- Carries a lidar at the front of a delivery robot, and protects it from the load box behind.
- Datum: centre of a cross rail's top face; x to the rear, z up.
- Rail: 20 mm wide, with a slot along its middle for M4 nuts.
- Lidar: 96 long, 90 wide, 64 high, 0.5 kg. Two M4 threads underneath, 56 apart across, at x = -43. Its rear face is at x = 5.
- Box: 600 mm long, 18.4 kg loaded. Seated, its end is at x = 17, and a band round it at z = 2 to 5 touches first. While being lowered it may come as far forward as x = 8, where its ribs meet a rail higher up.
- Worst push: 180 N, in a 1 g collision.
- Outdoors, all weathers.
- Five a year.

Between the lidar at x = 5 and the seated box at 17 there are 12 mm, and a stop has to fit in them. A 3 mm lip, folded up from the plate itself, does. Its face is at x = 15, which leaves the box 2 mm of play.

The lip rises straight to z = 18, then leans forward by 8 mm at 30 degrees from upright. Its edge reaches x = 7 and catches a box lowered at x = 8 by 1 mm. A lean of 6.5 mm would end at x = 8.5 and miss that box by 0.5 mm: the band would land on the edge and the box hang there. Left square, the edge of the 3 mm sheet would reach forward to x = 4.4, which is 0.6 mm into the lidar. So a bevel cuts it off upright at x = 6. That leaves 1 mm of metal at the edge, and 1 mm between it and the lidar.

I cut and fold it from 5052, with a powder coat. The bevel is filed on the flat blank, from 3.2 mm behind the edge and at 30 degrees to the sheet. The box pushes about 5 mm up, and 180 N x 5 mm over 186 mm³ is only 5 MPa.

The plate is 124 mm wide so that its rail screws, 108 apart, lie outside the lidar and a key reaches them. The front edge stops at x = -74, and the lidar overhangs it by 17 mm.

The model, in CadQuery:

```python
"""Sensor plate. Carries the lidar; its flared lip leads the box in and keeps it from sliding into the lidar."""

import math
import cadquery as cq

PLATE = 3
CAGE_X = 317
BOX_L = 600
BOX_PLAY, BOX_LEAD, BOX_LEAD_ANGLE = 2, 8, 30  # from the seated box to the lip; how far the lip's edge leans forward; its angle from upright
BOX_STOP = CAGE_X - BOX_L / 2 - BOX_PLAY
BOX_RAMP = BOX_LEAD / math.tan(math.radians(BOX_LEAD_ANGLE))
BEVEL_X = 6  # the lip's edge is cut off upright here, 1 mm clear of the lidar
LIDAR_X = -360
LIDAR_SCREWS, SENSOR_PLATE, SENSOR_LIP, SENSOR_SCREWS = 56, (74, 124), 18, 108
CLEAR = {3: 3.4, 4: 4.5, 5: 5.5, 6: 6.6, 8: 9}  # ISO 273
SIDES = (-1, 1)

reach, width = SENSOR_PLATE
lean = math.radians(BOX_LEAD_ANGLE)
tip_x, tip_z = BOX_STOP - BOX_LEAD, SENSOR_LIP + BOX_RAMP

plate = (
    cq.Workplane("XZ")
    .polyline([
        (-reach, 0),
        (BOX_STOP, 0),
        (BOX_STOP, SENSOR_LIP),
        (tip_x, tip_z),
        (tip_x - PLATE * math.cos(lean), tip_z - PLATE * math.sin(lean)),
        (BOX_STOP - PLATE, SENSOR_LIP - PLATE * math.tan(lean / 2)),
        (BOX_STOP - PLATE, PLATE),
        (-reach, PLATE),
    ])
    .close()
    .extrude(width / 2, both=True)
)

# bends, inside and outside
plate = plate.edges("|Y").edges(">>X[-2]").fillet(PLATE)
plate = plate.edges("|Y").edges(">X").fillet(2 * PLATE)

# corners of the plate and of the lip
plate = plate.edges("|Z").edges("<X").fillet(5)
plate = plate.faces(">Z").edges("#Y").fillet(2)

bevel = cq.Workplane("XY", origin=(BEVEL_X - PLATE, 0, SENSOR_LIP)).box(
    PLATE, 2 * width, BOX_RAMP, centered=(False, True, False)
)
screws = (
    cq.Workplane("XY")
    .pushPoints([
        (x, s * pitch / 2)
        for s in SIDES
        for x, pitch in ((0, SENSOR_SCREWS), (LIDAR_X + CAGE_X, LIDAR_SCREWS))
    ])
    .circle(CLEAR[4] / 2)
    .extrude(PLATE)
)

result = plate.cut(bevel).cut(screws)
```
